The camera head of a drone is split through its tilt axis, and this is the half behind the lens; one goes into each of 100,000 drones a year. With the axis as datum and the camera level, the front half is 20.4 mm wide and 12.4 mm high, has screw pilots 7 mm to each side and 0.5 mm up, and carries a camera module 8.5 mm square whose back is 2.7 mm behind the axis and whose flat cable, 3 mm wide, must get out to the rear; the head turns in 4.2 mm bearings from 11 to 12.6 mm to each side, with an O-ring of 4 mm bore beside each. It tilts by 90° to look straight down, between a level stop 7.5 mm behind the axis and fixed stops that come no closer to the axis than 7.9 mm, with a cross bar 10.1 mm behind.

The shell has to close the head, back up the camera and still swing past the stops. It is moulded in ABS with 1.2 mm walls and parts at its rim.

It is 7.5 mm deep, so its flat back meets the level stop. A square lower edge would swing at 9.7 mm from the axis and hit the stops on its way. I round that edge with 6.3 mm, which keeps it within 7.5 mm. The upper edge can stay nearly square, since it clears the cross bar.

Half of each 4 mm trunnion is moulded on at the parting plane. The front half brings the other half, so neither moulding needs a side core for a round pin.

A rib across the inside ends 0.1 mm behind the module and keeps it from being pushed back. Two wells take the screws from behind, with their heads sunk to 1.2 mm from the joint. A slot of 6.8 x 1.6 mm lets the cable out with room to bend.

The model, in build123d:

```python
"""Camera rear. The origin is the middle of the tilt axis, which is X; with the camera level, Y is up and Z points forward, along the line of sight."""

import math
from build123d import *

WALL = 1.2
DRAFT = 0.6  # ribs, bosses and hidden walls
CLEAR = 1.6
HEAD_ROOM = 3
END_PLAY = 0.1
HEAD_W, HEAD_H, HEAD_DEPTH = 20.4, 12.4, 7.5
HEAD_SCREW = (7, 0.5)
TRUNNION_D = 4
TRUNNION_END = 12.5
LENS_RIM_Z = HEAD_DEPTH - 0.9
LENS_L = 5.5
SENSOR_H = 3.8


def slope(angle):
    return math.tan(math.radians(angle))


def pairs(places):
    return [(side * p[0], *p[1:]) for p in places for side in (1, -1)]


def flipped(*shapes):
    """The shapes, and their twins on the other side."""
    return [*shapes, *(shape.mirror(Plane.YZ) for shape in shapes)]


def rectangle(x0, x1, y0, y1, *radius):
    return [(x0, y0, *radius), (x1, y0, *radius), (x1, y1, *radius), (x0, y1, *radius)]


def outline(plan, z=0, inset=0):
    """The plan's wire at height z, moved inward by inset."""
    points = [Vector(p[0], p[1], z) for p in plan]
    hand = math.copysign(1, sum(a.cross(b).Z for a, b in zip(points, points[1:] + points[:1])))
    corners = []
    for k, point in enumerate(points):
        a, b = (point - points[k - 1]).normalized(), (points[(k + 1) % len(points)] - point).normalized()
        point += Vector(0, 0, hand).cross(a + b) * (inset / (1 + a.dot(b)))
        r = max(plan[k][2] - inset * math.copysign(1, hand * a.cross(b).Z), 0.15) if len(plan[k]) > 2 else 0
        half = math.radians(a.get_angle(b)) / 2
        corners.append([point - a * r * math.tan(half), point + (b - a).normalized() * r * (1 / math.cos(half) - 1), point + b * r * math.tan(half)] if r else [point])
    edges = []
    for corner, following in zip(corners, corners[1:] + corners[:1]):
        edges += [Edge.make_three_point_arc(*corner)] if len(corner) > 1 else []
        edges.append(Edge.make_line(corner[-1], following[0]))
    return Wire(edges)


def stack(plan, levels):
    """Ruled through the plan at each (z, inset)."""
    return Solid.make_loft([outline(plan, z, inset) for z, inset in levels], ruled=True)


def prism(plan, root, tip, inset=0, true_at=None, draft=DRAFT):
    """The plan from height root to height tip, narrowing toward the tip; it has its size at true_at, or else at the root."""
    true_at, lean = root if true_at is None else true_at, math.copysign(slope(draft), tip - root)
    return stack(plan, [(z, inset + (z - true_at) * lean) for z in (root, tip)])


def rib(x0, x1, y0, y1, root, tip, draft=DRAFT):
    """A drafted block, measured at its tip."""
    return prism(rectangle(x0, x1, y0, y1), root, tip, true_at=tip, draft=draft)


def block(x0, x1, y0, y1, z0, z1):
    return Solid.make_box(abs(x1 - x0), abs(y1 - y0), abs(z1 - z0), Plane((min(x0, x1), min(y0, y1), min(z0, z1))))


def post(x, y, d, root, tip, draft=DRAFT):
    """A drafted boss or cored hole, d across at its tip."""
    high = abs(tip - root)
    return Solid.make_cone(d / 2 + high * slope(draft), d / 2, high, Plane((x, y, root), z_dir=(0, 0, tip - root)))


def rod(x, y, d, z0, z1):
    return Solid.make_cylinder(d / 2, abs(z1 - z0), Plane((x, y, min(z0, z1))))


def profile(points, plane, half):
    """The outline on that plane, drawn out by half to each side."""
    return Solid.extrude(plane.offset(-half) * Face(outline(points)), plane.z_dir * 2 * half)


def screw_well(x, y, mouth, head_z, through):
    """The sunk seat of a screw's head, and the clearance hole above it."""
    return [post(x, y, HEAD_ROOM, mouth, head_z), rod(x, y, CLEAR, head_z, through)]


def head_plan(inset=0):
    return rectangle(-HEAD_W / 2 + inset, HEAD_W / 2 - inset, -HEAD_H / 2 + inset, HEAD_H / 2 - inset, max(1.4 - inset, 0.4))


def trunnions(way):
    return flipped(Solid.make_cylinder(TRUNNION_D / 2, TRUNNION_END - HEAD_W / 2 + 0.5, Plane((HEAD_W / 2 - 0.5, 0, 0), z_dir=(1, 0, 0))) & block(0, 20, -5, 5, 0, way * 5))


def head_rear_side(inset):
    """The rear shell from the side: its lower edge is rounded so that it can swing past the stops."""
    top, low, rear = HEAD_H / 2 + 1, -HEAD_H / 2 + inset, -HEAD_DEPTH + inset
    return profile([(top + 2, 2), (top + 2, rear), (low + 0.15, rear, 6.3 - inset), (low - 0.15, 2)], Plane.YZ, 20)


with BuildPart() as rear:
    add(stack(head_plan(), [(0, 0), (-HEAD_DEPTH + 0.6, 0.08), (-HEAD_DEPTH, 0.6)]) & head_rear_side(-0.001))
    add(trunnions(-1))
    bosses = flipped(rib(HEAD_SCREW[0] - 2.5, HEAD_W / 2, HEAD_SCREW[1] - 2.5, HEAD_SCREW[1] + 2.5, -HEAD_DEPTH, 1))
    backing = rib(-HEAD_SCREW[0], HEAD_SCREW[0], 1, 2, -HEAD_DEPTH, LENS_RIM_Z - LENS_L - SENSOR_H - END_PLAY)  # behind the sensor
    add((prism(head_plan(WALL), 0.5, -HEAD_DEPTH) & head_rear_side(WALL)) - [*bosses, backing], mode=Mode.SUBTRACT)
    add([cut for x, y in pairs([HEAD_SCREW]) for cut in screw_well(x, y, -HEAD_DEPTH - 1, -WALL, 1)], mode=Mode.SUBTRACT)
    add(block(-3.4, 3.4, -2.4, -0.8, -HEAD_DEPTH - 1, -3), mode=Mode.SUBTRACT)  # for the flat cable

result = rear.part
```
